Between the copper and the steel flank of each stator tooth we need insulation that takes as little of the slot as possible. Each tooth has two flanks, twelve teeth to a motor: 240,000 pieces a year.

From the motor's axis, with x along the tooth, the flank lies 3 mm off the centreline from x 23 to 33.5. The stack is 54 mm long. At both ends of the flank the steel turns outward with a 0.5 mm corner radius, along the shoe and along the yoke. The next tooth is 30° away and is lined in the same way; the open slot mouth between the shoes is 2.4 mm. Plastic end pieces carry the tooth's 6 mm section on by 1.6 mm past each end of the stack. The wire is wound tightly on top, at 48 V and up to 155 °C.

A moulded wall this long and thin would be hard to fill, so the liner is film: 0.3 mm PPSU, folded hot over a bar and trimmed. It keeps its fold at 155 °C.

The section is a channel. Its web lies on the flank, and its lips cover the shoe and the yoke. Both lips end short of the next tooth's liner, by 0.4 mm at the shoe and, as the ends are cut square, by 0.24 mm at the yoke, so at the mouth the inner lip reaches past the shoe and, with its neighbour, closes most of the 2.4 mm opening to the wires.

The bends are 0.7 mm outside, which clears the steel's 0.5 mm corners and lets the film lie flat. The lips open by 1° so that the piece comes off the bar.

At 56 mm it reaches 1 mm over the plastic at each end, so no steel edge faces the wire. The section is the same all along, so one piece turned end for end fits the other flank.

The part in CadQuery (millimetres):

```python
"""Slot liner. Lies on one flank of a tooth; turned end for end, it fits the other."""

import math
import cadquery as cq

DRAFT = 1
SLOTS = 12
SHEET_T = 0.5
SHEETS = 108
STACK_L = SHEETS * SHEET_T
TOOTH_W = 6
SHOE_R = 23
YOKE_R = 33.5
LINER_T, LINER_BEND, LINER_OVER, LINER_GAP = 0.3, 0.4, 1, 0.4  # film, folded hot


def polar(r, angle):
    return r * math.cos(math.radians(angle)), r * math.sin(math.radians(angle))


def lean(depth, angle):
    return depth * math.tan(math.radians(angle))


HALF_SLOT = 180 / SLOTS


def slot_edge(u, gap):
    """Across a tooth, at that distance out along it: where a thing ends that leaves this gap to its neighbour."""
    return lean(u, HALF_SLOT) - gap / 2 / polar(1, HALF_SLOT)[0]


def liner_wall(inset):
    """From the lip on the shoe, along the flank, to the lip on the yoke; a third number rounds that corner."""
    flank, bend = TOOTH_W / 2 + inset, LINER_BEND + LINER_T - inset
    shoe, yoke = [(u, slot_edge(u, LINER_GAP)) for u in (SHOE_R, YOKE_R)]
    return [
        (shoe[0] + inset, shoe[1]),
        (shoe[0] + inset + lean(shoe[1] - flank, DRAFT), flank, bend),
        (yoke[0] - inset - lean(yoke[1] - flank, DRAFT), flank, bend),
        (yoke[0] - inset, yoke[1]),
    ]


outline = liner_wall(0) + liner_wall(LINER_T)[::-1]
half_l = STACK_L / 2 + LINER_OVER

liner = (
    cq.Workplane("XY")
    .workplane(offset=-half_l)
    .polyline([p[:2] for p in outline])
    .close()
    .extrude(2 * half_l)
)
for x, y, *radius in outline:
    if radius:
        liner = liner.edges(cq.selectors.NearestToPointSelector((x, y, 0))).fillet(radius[0])

result = liner
```
